This wheel has to reach down round a fixed hood. The hood is 7.2 mm across up to z = -0.3 and hides a motor pinion; a pad on it, 3.3 mm across, ends at z = 0, and the axis of the wheel is the hood's.

Drive comes from a pinion with 13 teeth, module 0.3, 20°, shift +0.5, on 9.45 mm centres, with full teeth from z = -4.4 to -2.5. The step is 50:13, backlash about 0.05 mm.

It hands the torque, up to 0.34 N·m, to a pinion on the same axis that stands on the hood at z = 0. That pinion has 12 teeth, module 0.3, shift +0.5, cut down to 3.8 mm over the tips where this wheel holds it. Its teeth must be free from z = 2.8 up, where a large wheel passes over.

Keep clear of a wheel below z = -4.4, and of a pinion of 3.5 mm radius on 9.45 mm centres above z = -2. The gear can lift 0.3 mm. 730 rpm, greased, 60,000 a year.

The teeth have to sit well below the pinion they drive, with a hood between, so the wheel becomes a bell. Its rim has 50 teeth with a shift of -0.5, which keeps the 9.45 mm centres. They are 1.4 mm wide and lie at z = -3.9 to -2.5, inside the driving pinion's full teeth.

Above the rim the bell is 10 mm across and clears the neighbouring pinion by 0.95 mm. Its bore is 7.8 mm, 0.3 mm clear of the hood, and 3.9 mm deep. That leaves a 2.3 mm crown, broached for the 12 shortened teeth: they carry the torque, and a 0.02 mm press on their tips centres the wheel. The crown ends at z = 2.3, so 0.2 mm stays free under the large wheel when the gear lifts.

The incoming 45 N makes about 106 MPa over the narrow face before the form factor. I take stainless 420, turned, broached, hobbed and hardened.

The model, in CadQuery:

```python
"""Second wheel. Its origin is on the underside of the rim, 3.9 below the brief's z = 0."""

import math
import cadquery as cq


class Gear:
    def __init__(self, module, teeth, shift, backlash):
        self.module = module
        self.teeth = teeth
        self.shift = shift
        self.backlash = backlash  # the teeth are thinned by the backlash, which takes up the scatter of the moulded seats


WHEEL_2 = Gear(0.3, 50, -0.5, 0.035)
PINION_2 = Gear(0.3, 12, 0.5, 0.015)
PRESSURE_ANGLE = 20


def tip_d(gear):
    return gear.module * (gear.teeth + 2 + 2 * gear.shift)


def root_d(gear):
    return gear.module * (gear.teeth - 2.5 + 2 * gear.shift)


LEAD_IN = 0.3
WHEEL_2_W = 1.4
STUB_2_D = 3.8
STUB_PRESS = 0.02
BELL_D, BELL_BORE, BELL_H, BELL_DEPTH = 10, 7.8, 6.2, 3.9
SLIP = 0.02


def polar(radius, angle):
    return radius * math.cos(angle), radius * math.sin(angle)


def half_tooth(gear, radius):
    """Half the angle that an involute tooth spans at this radius."""
    pressure = math.radians(PRESSURE_ANGLE)
    pitch_r = gear.module * gear.teeth / 2
    thickness = gear.module * (math.pi / 2 + 2 * gear.shift * math.tan(pressure)) - gear.backlash
    roll = math.acos(min(1, pitch_r * math.cos(pressure) / radius))
    return thickness / (2 * pitch_r) + math.tan(pressure) - pressure - math.tan(roll) + roll


def gear_outline(gear):
    """Involute teeth with rounded roots; one tooth points along +x."""
    tip, root, pitch = tip_d(gear) / 2, root_d(gear) / 2, 2 * math.pi / gear.teeth
    start = root + 0.25 * gear.module
    flank = [(r, half_tooth(gear, r)) for r in (start, (start + tip) / 2, tip)]
    outline = cq.Workplane("XY").moveTo(*polar(start, -flank[0][1]))
    for k in range(gear.teeth):
        rising = [polar(r, k * pitch - half) for r, half in flank]
        falling = [polar(r, k * pitch + half) for r, half in flank]
        outline = (
            outline.threePointArc(rising[1], rising[2])
            .threePointArc(polar(tip, k * pitch), falling[2])
            .threePointArc(falling[1], falling[0])
            .threePointArc(polar(root, (k + 0.5) * pitch), polar(start, (k + 1) * pitch - flank[0][1]))
        )
    return outline.close()


def stub_hole(pinion, stub_d):
    """The broached hole that takes a pinion's stub teeth, tight on their tips."""
    pitch, root, tip = 2 * math.pi / pinion.teeth, root_d(pinion) / 2 + 0.25 * pinion.module, (stub_d - STUB_PRESS) / 2
    at_root, at_tip = (half_tooth(pinion, r) + SLIP / r for r in (root, tip))
    hole = cq.Workplane("XY").moveTo(*polar(tip, -at_tip))
    for k in range(pinion.teeth):
        middle = k * pitch
        hole = (
            hole.threePointArc(polar(tip, middle), polar(tip, middle + at_tip))
            .lineTo(*polar(root, middle + at_root))
            .lineTo(*polar(root, middle + pitch - at_root))
            .lineTo(*polar(tip, middle + pitch - at_tip))
        )
    return hole.close()


def mouth(d, top):
    """A countersink of this diameter that opens upwards at this level."""
    return cq.Workplane(obj=cq.Solid.makeCone(d / 2 - 0.5, d / 2, 0.5, pnt=cq.Vector(0, 0, top - 0.5)))


def stub_mouth(gear):
    """The countersink that leads this pinion's stub teeth into their wheel."""
    return root_d(gear) + gear.module / 2 + 2 * LEAD_IN


bell = cq.Workplane("XY").circle(BELL_D / 2).extrude(BELL_H).faces(">Z").edges().chamfer(LEAD_IN)

result = (
    gear_outline(WHEEL_2)
    .extrude(WHEEL_2_W)
    .union(bell)
    .cut(cq.Workplane("XY").circle(BELL_BORE / 2).extrude(BELL_DEPTH))
    .cut(stub_hole(PINION_2, STUB_2_D).extrude(BELL_H))
    .cut(mouth(stub_mouth(PINION_2), BELL_H))
)
```
